Design the lower deck of a small two-wheel teaching robot; we need 5,000 a year. It joins everything below and carries 5.4 N in all.

Datum: top face z = 0, axle line y = 0, tail +y; millimetres.
- Two motor clamps: M3 screws from below at (±21, 9 and 32); 3 mm locating holes at (±14.2, 9 and 32); tongues 9 x 1.5, dipping 2, at (±30.25, 20.5).
- Four hexagon spacers, 7 across flats, M3: (±43, −19 and 60).
- Sensor pivots, M3: (±19.2, −45.5).
- Ball caster at (0, 68): flange top at z = −11, radius 11, ears of radius 5.5 with screws at x = ±15.
- Battery 45.5 x 17.5 on edge at (0, 66), its 5 mm snap at −x; enters from the tail.
- Battery clip: tapping screws (±8, 51), 3 mm locating holes (±2.8, 51).
- Wheel hubs begin at x = ±54.5.

Students rebuild it every term.

So many neighbours on one deck favour a single moulding: ABS, injection moulded, with every hole vertical so that the mould needs no slides.

The plate is 99 mm wide, which leaves 5 mm to each hub, and 3 mm thick. Even 5.4 N midway between axle and caster gives only 5.4 × 68 / 4 = 92 N mm on about 135 mm³ across the clamp screws' holes, or 0.7 MPa.

Pegs of 2.8 mm enter the 3 mm locating holes, so clamps and clip find their places before any screw goes in. Low rings centre the spacers. Slots of 2.5 x 10 mm clear the clamps' tongues.

A pedestal reaches down to the caster, and its 1.5 mm deep rebate locates the flange. Tapping screws bite in bosses 8 mm long under the plate; their blind pilot holes leave 1.3 mm of skin. Walls 8 mm high guide the battery's ends and flare toward the tail. A ramped rib, 2 mm high, stops its foot from sliding out.

The model, in build123d:

```python
"""Chassis. Here z = 0 is the plate's underside, so the brief's datum, the top face, lies at z = 3."""

import math
from build123d import *

ON = (Align.CENTER, Align.CENTER, Align.MIN)
SIDES = (1, -1)  # the robot's left, then its right
DRAFT, LEAD_IN, ROOT_R = 0.6, 0.3, 0.5
M3_CLEAR = 3.4
LARGE_SCREW, LARGE_PILOT = 2.9, 2.15
CHASSIS_W, CHASSIS_T, NOSE_Y, TAIL_Y, NOSE_R, TAIL_R, EDGE_R = 99, 3, -52, 82, 27, 4, 1.5
POSTS = [(x, y) for y in (-19, 60) for x in (43, -43)]
POST_RING_D, POST_RING_BORE, POST_RING_H, POST_PAD_H = 11, 8.6, 1.6, 1
STRIP_X, STRIP_Y, STRIP_BOSS_D, STRIP_BOSS_H = 19.2, -45.5, 7, 1.4
SPARE_HOLES, SPARE_D = [(0, STRIP_Y), (30, -11), (-30, -11)], 2.8
PEG_D = 2.8
PEG_H = 2.5
RIB_T, BOSS_D, BOSS_H, PILOT_L = 1.8, 6.2, 8, 9.7  # ribs, and the bosses for tapping screws under the tail
CASE_X = 40.5
CASE_HALF_W = 9.5
MOUNT_X = 20.5
CLAMP_T = 1.5
CLAMP_W = 34
CLAMP_TONGUE_W = 9
CLAMP_FOOT_W = 11
CLAMP_HOLE_Y = 10
CLAMP_PEG_Y = 16.8
CLAMP_DIP_PLAY = 0.5
CLAMP_X = CASE_X - CASE_HALF_W
CLAMP_FEET = [s * (CLAMP_W - CLAMP_FOOT_W) / 2 for s in SIDES]
CLAMP_SCREWS = [(s * (CLAMP_X - CLAMP_HOLE_Y), MOUNT_X + y) for s in SIDES for y in CLAMP_FEET]
CLAMP_PEGS = [(s * (CLAMP_X - CLAMP_PEG_Y), MOUNT_X + y) for s in SIDES for y in CLAMP_FEET]
CASTER_Y = 68
CASTER_SCREW_X = 15
CASTER_FLANGE_R = 11
CASTER_EAR_R = 5.5
PEDESTAL_LEDGE, PEDESTAL_LIP, PEDESTAL_LIP_H, PEDESTAL_PLAY = 0.75, 1.5, 1.5, 0.15  # the wall under the chassis whose rebate takes the flange
CASTER_SCREWS = [(s * CASTER_SCREW_X, CASTER_Y) for s in SIDES]
BATTERY_L = 45.5
BATTERY_T = 17.5
BATTERY_EDGE = 2
BATTERY_Y = 66
SNAP_T = 5
GUIDE_H, GUIDE_PLAY, GUIDE_FLARE, GUIDE_FLARE_L, GUIDE_R = 8, 0.7, 3, 5.5, 1.6  # a wall round each end, flared at the rear to lead it in
HEEL_W, HEEL_H, HEEL_RAMP, HEEL_PLAY = 32, 2, 3, 0.2  # the ramped rib that its foot drops in front of
CLIP_W = 24
CLIP_Y = BATTERY_Y - BATTERY_T / 2 - 0.1
CLIP_SCREW_X, CLIP_PEG_X, CLIP_HOLE_Y = 8, 2.8, 51
CLIP_SCREWS, CLIP_PEGS = [[(s * x, CLIP_HOLE_Y) for s in SIDES] for x in (CLIP_SCREW_X, CLIP_PEG_X)]


def polar(radius, angle):
    return radius * math.cos(math.radians(angle)), radius * math.sin(math.radians(angle))


def lean(height):
    """How far a drafted wall leans over that height."""
    return height * math.tan(math.radians(DRAFT))


def core_pin(diameter, depth, way=1):
    """A drafted hole of that size at its far end, with its mouth on z = 0; it runs up, or down if way is -1."""
    return Solid.make_cone(diameter / 2 + lean(depth), diameter / 2, depth, Plane((0, 0, 0), z_dir=(0, 0, way)))


def caster_outline(grow=0):
    """The caster's flange: a round middle, and an ear for each screw."""
    middle, ear = CASTER_FLANGE_R + grow, CASTER_EAR_R + grow
    angle = math.degrees(math.acos((middle - ear) / CASTER_SCREW_X))
    (x0, y0), (x1, y1) = polar(middle, angle), polar(ear, angle)
    with BuildSketch() as outline:
        with BuildLine():
            for s in SIDES:
                ThreePointArc((-x0, s * y0), (0, s * middle), (x0, s * y0))
                ThreePointArc((s * (CASTER_SCREW_X + x1), y1), (s * (CASTER_SCREW_X + ear), 0), (s * (CASTER_SCREW_X + x1), -y1))
                for k in SIDES:
                    Line((k * x0, s * y0), (k * (CASTER_SCREW_X + x1), s * y1))
        make_face()
    return outline.sketch


def guide_outline(side):
    """The wall round one end of the battery; the snap lies at the -x end."""
    x = side * (BATTERY_L / 2 + SNAP_T * (side < 0) + GUIDE_PLAY + RIB_T / 2)
    front, back = CLIP_Y - RIB_T / 2, BATTERY_Y + BATTERY_T / 2 - BATTERY_EDGE
    with BuildSketch() as guide:
        with BuildLine():
            FilletPolyline((side * (CLIP_W / 2 + GUIDE_PLAY + RIB_T / 2), front), (x, front), (x, back), (x + side * GUIDE_FLARE, back + GUIDE_FLARE_L), radius=GUIDE_R)
            offset(amount=RIB_T / 2)
        make_face()
    return guide.sketch


with BuildPart() as chassis:
    with BuildSketch() as plate:
        with Locations((0, (NOSE_Y + TAIL_Y) / 2)):
            Rectangle(CHASSIS_W, TAIL_Y - NOSE_Y)
        fillet(plate.vertices().group_by(Axis.Y)[0], NOSE_R)
        fillet(plate.vertices().group_by(Axis.Y)[-1], TAIL_R)
    extrude(amount=CHASSIS_T, taper=1)
    fillet(chassis.edges().group_by(Axis.Z)[-1], EDGE_R)
    top = Plane.XY.offset(CHASSIS_T)
    with BuildSketch(top.offset(-EDGE_R)), Locations(*POSTS):
        Circle(POST_RING_D / 2)
    extrude(amount=EDGE_R + POST_RING_H, taper=1)
    with BuildSketch(top.offset(POST_PAD_H)), Locations(*POSTS):
        Circle(POST_RING_BORE / 2)
    extrude(amount=POST_RING_H, mode=Mode.SUBTRACT)
    strips = [(s * STRIP_X, STRIP_Y) for s in SIDES]
    with BuildSketch(top), Locations(*strips):  # these lift the strips' lead ends clear of the nose
        Circle(STRIP_BOSS_D / 2)
    extrude(amount=STRIP_BOSS_H, taper=3)
    with BuildSketch(top):  # the battery's guides
        add([guide_outline(s) for s in SIDES])
    extrude(amount=GUIDE_H, taper=1)
    with BuildSketch(), Locations((0, CASTER_Y)):  # the caster's pedestal
        add(caster_outline(PEDESTAL_LIP))
        add(caster_outline(-PEDESTAL_LEDGE), mode=Mode.SUBTRACT)
    extrude(amount=-BOSS_H - PEDESTAL_LIP_H, taper=1)
    with BuildSketch(Plane.XY.offset(-BOSS_H)), Locations((0, CASTER_Y)):
        add(caster_outline(PEDESTAL_PLAY))
    extrude(amount=-PEDESTAL_LIP_H, taper=-3, mode=Mode.SUBTRACT)
    with BuildSketch(), Locations(*CASTER_SCREWS, *CLIP_SCREWS):
        Circle(BOSS_D / 2)
    extrude(amount=-BOSS_H, taper=1)
    decks = chassis.faces().filter_by(Plane.XY).sort_by(SortBy.AREA)[-2:]
    fillet([edge for deck in decks for root in deck.inner_wires() for edge in root.edges()], ROOT_R)
    with BuildSketch(), Locations(*[(s * (CASTER_SCREW_X + CASTER_EAR_R - RIB_T), CASTER_Y) for s in SIDES]):  # ribs tie the bosses to the pedestal
        Rectangle(2 * RIB_T, RIB_T)
    extrude(amount=PEDESTAL_LIP_H - BOSS_H, taper=1)
    with BuildSketch(Plane.YZ), Locations((BATTERY_Y + BATTERY_T / 2 + HEEL_PLAY, CHASSIS_T)):  # the heel behind the battery
        Polygon((0, 0), (HEEL_RAMP + RIB_T / 2, 0), (RIB_T / 2, HEEL_H), (lean(HEEL_H), HEEL_H), align=None)
    extrude(amount=HEEL_W / 2, both=True)
    with Locations(*[(*at, CHASSIS_T) for at in (*CLAMP_PEGS, *CLIP_PEGS)]):
        Cylinder(PEG_D / 2, PEG_H, align=ON)
    chamfer(chassis.edges().filter_by_position(Axis.Z, CHASSIS_T + PEG_H, CHASSIS_T + PEG_H).filter_by(lambda e: e.is_closed), 0.6)
    with Locations(*POSTS, *strips, *CLAMP_SCREWS):
        Hole(M3_CLEAR / 2)
    with Locations(*SPARE_HOLES):
        Hole(SPARE_D / 2)
    with BuildSketch(), Locations(*[(s * (CLAMP_X - CLAMP_T / 2), MOUNT_X) for s in SIDES]):  # slots for the clamps' tongues
        RectangleRounded(CLAMP_T + 2 * CLAMP_DIP_PLAY, CLAMP_TONGUE_W + 2 * CLAMP_DIP_PLAY, ROOT_R)
    extrude(amount=CHASSIS_T, taper=-1, mode=Mode.SUBTRACT)
    with Locations(*[Pos(*at, -BOSS_H) for at in CASTER_SCREWS], *[Pos(*at, CHASSIS_T) * Rot(180, 0, 0) for at in CLIP_SCREWS]):  # pilot holes with a lead-in
        add(core_pin(LARGE_PILOT, PILOT_L), mode=Mode.SUBTRACT)
        Cone(LARGE_SCREW / 2, LARGE_PILOT / 2, 2 * LEAD_IN, align=ON, mode=Mode.SUBTRACT)

result = chassis.part
```
